Design the handle by which one person lifts an aircraft's battery out. Folded forward it must also lock the battery down and stay shut in flight; raised upright, it must free it.

Datum: the pivot axis at the battery's midplane; x forward, z up.

- Pivots: 5 mm pins, one a side, standing out from lid ears whose outer faces are at y ±83.2, to y ±90.6.
- Studs on the airframe: 8 mm round, 32.5 mm straight below the pivots, y ±83 to ±91.
- Lid: top face at z −4.5, reaching 108 mm forward.
- An antenna stands on the lid, x 20 to 46, y ±12.5, 12 mm high.
- The pod's cap leaves 10 mm above the lid at x 75.

Lifting load: 170 N, twice the battery's weight. Make 200 a year.

Lifting and locking can be one motion if the handle is a bail whose arms turn right beside the studs. The arms are 7 mm thick, from y 83.6 to 90.6. Each carries a hook with a slot 8.3 mm wide, centred on the stud's 32.5 mm radius. Folding swings the slots round the studs; a lead-in at each mouth draws the battery down.

To stay shut, each hook has a 1.8 mm leaf with a bump that rises 0.6 mm into the slot and snaps past the stud. Hook, leaf and bail in one piece suit sintered PA12, which is tough enough to flex.

The grip crosses ahead of the antenna, 16 × 9 mm with edges rounded to 2.5. As a simple beam over 174 mm it bears 170 × 174 / 4 / 347 = 21 MPa, under half of the nylon's strength. At 9 mm high it fits under the cap.

The part in CadQuery (millimetres):

```python
"""Battery handle. A bail over the pack's centre of gravity. Raised, it frees both studs; folded, it draws the pack down, and a detent holds it.
Drawn in the aircraft's frame: the pivot axis, the brief's datum, lies at x = -230, z = 80.5."""

import math
import cadquery as cq

PLATE, FRAME_Y = 3, 80  # thickness; inner face of the side plates
OUTER_Y = FRAME_Y + PLATE
PACK_X = -230
PACK_TOP = 74
LID_TOP = PACK_TOP + 2
HANDLE_PIVOT = (PACK_X, 80.5)
HANDLE_PIN = (5, 20)
HANDLE_Y = OUTER_Y + 0.6
HANDLE_T = 7
HANDLE_H = 9
HANDLE_BEND, HANDLE_GRIP = (-213, -209), [(-174, 47), (-158, 52)]  # inner and outer edge
STUD_R = 32.5
STUD_D = 8
HOOK_WALL = 7
HOOK_ANGLES = (-66, -108)
DETENT_T = 1.8
DETENT_D = 2.4
DETENT_RISE = 0.6
DETENT_ANGLES = (-88, -94.2, -118)


def side(points):
    """A polygon of (x, z) corners, as thick as the port arm."""
    return cq.Workplane("XZ", origin=(0, HANDLE_Y, 0)).polyline(points).close().extrude(-HANDLE_T)


def along_y(x, z, d):
    """A cylinder through the thickness of the port arm."""
    return cq.Workplane("XZ", origin=(0, HANDLE_Y, 0)).center(x, z).circle(d / 2).extrude(-HANDLE_T)


def spot(r, degrees):
    """A point (x, z) at a radius and angle about the handle's pivot."""
    a = math.radians(degrees)
    return HANDLE_PIVOT[0] + r * math.cos(a), HANDLE_PIVOT[1] + r * math.sin(a)


STUD = spot(STUD_R, -90)


def sector(r0, r1, a0, a1):
    """Part of a ring about the handle's pivot, as thick as its port arm."""
    fan = along_y(*HANDLE_PIVOT, 2 * r1).intersect(side([HANDLE_PIVOT, spot(2 * r1, a0), spot(2 * r1, a1)]))
    return fan.cut(along_y(*HANDLE_PIVOT, 2 * r0)) if r0 else fan


(x, z), ys, (inner, outer) = HANDLE_PIVOT, (HANDLE_Y, HANDLE_Y + HANDLE_T), HANDLE_GRIP
near, far = STUD_R - STUD_D / 2 - 0.15, STUD_R + STUD_D / 2 + 0.15
(tip, bump, root), (front, mouth) = DETENT_ANGLES, HOOK_ANGLES

# port half of the bail
bail = (
    cq.Workplane("XY", origin=(0, 0, LID_TOP))
    .polyline([
        (x, ys[0]), (HANDLE_BEND[0], ys[0]), inner, (inner[0], 0),
        (outer[0], 0), outer, (HANDLE_BEND[1], ys[1]), (x, ys[1]),
    ])
    .close()
    .extrude(HANDLE_H)
)
for corner, radius in [((HANDLE_BEND[0], ys[0]), 6), (inner, 16), (outer, 20), ((HANDLE_BEND[1], ys[1]), 12)]:
    middle = (*corner, LID_TOP + HANDLE_H / 2)
    bail = bail.edges("|Z").edges(cq.selectors.NearestToPointSelector(middle)).fillet(radius)
bail = bail.faces("|Z").edges("not(<X or <Y)").fillet(2.5)

# arm and hook
handle = (
    bail
    .union(along_y(x, z, 12))
    .union(sector(0, near, front, root - 6))
    .union(sector(0, far + HOOK_WALL, front, mouth))
    .union(side([HANDLE_PIVOT, (HANDLE_BEND[0] - 3, z), spot(far + HOOK_WALL, front)]))
)

# slot and lead-in
handle = (
    handle
    .cut(sector(near, far, -90, mouth - 2))
    .cut(along_y(*STUD, far - near))
    .cut(side([spot(far - 0.2, mouth + 9), spot(far + 2.2, mouth - 1), spot(far - 1, mouth - 1)]))
)

# detent
handle = (
    handle
    .cut(sector(near - DETENT_T - 3.5, near - DETENT_T, tip, root))
    .cut(sector(near - DETENT_T - 1, near + 0.1, tip, tip - 2.5))
    .union(along_y(*spot(near + DETENT_RISE - DETENT_D / 2, bump), DETENT_D))
)

# pivot hole, then the starboard half
result = handle.cut(along_y(x, z, HANDLE_PIN[0] + 0.25)).mirror("XZ", union=True)
```
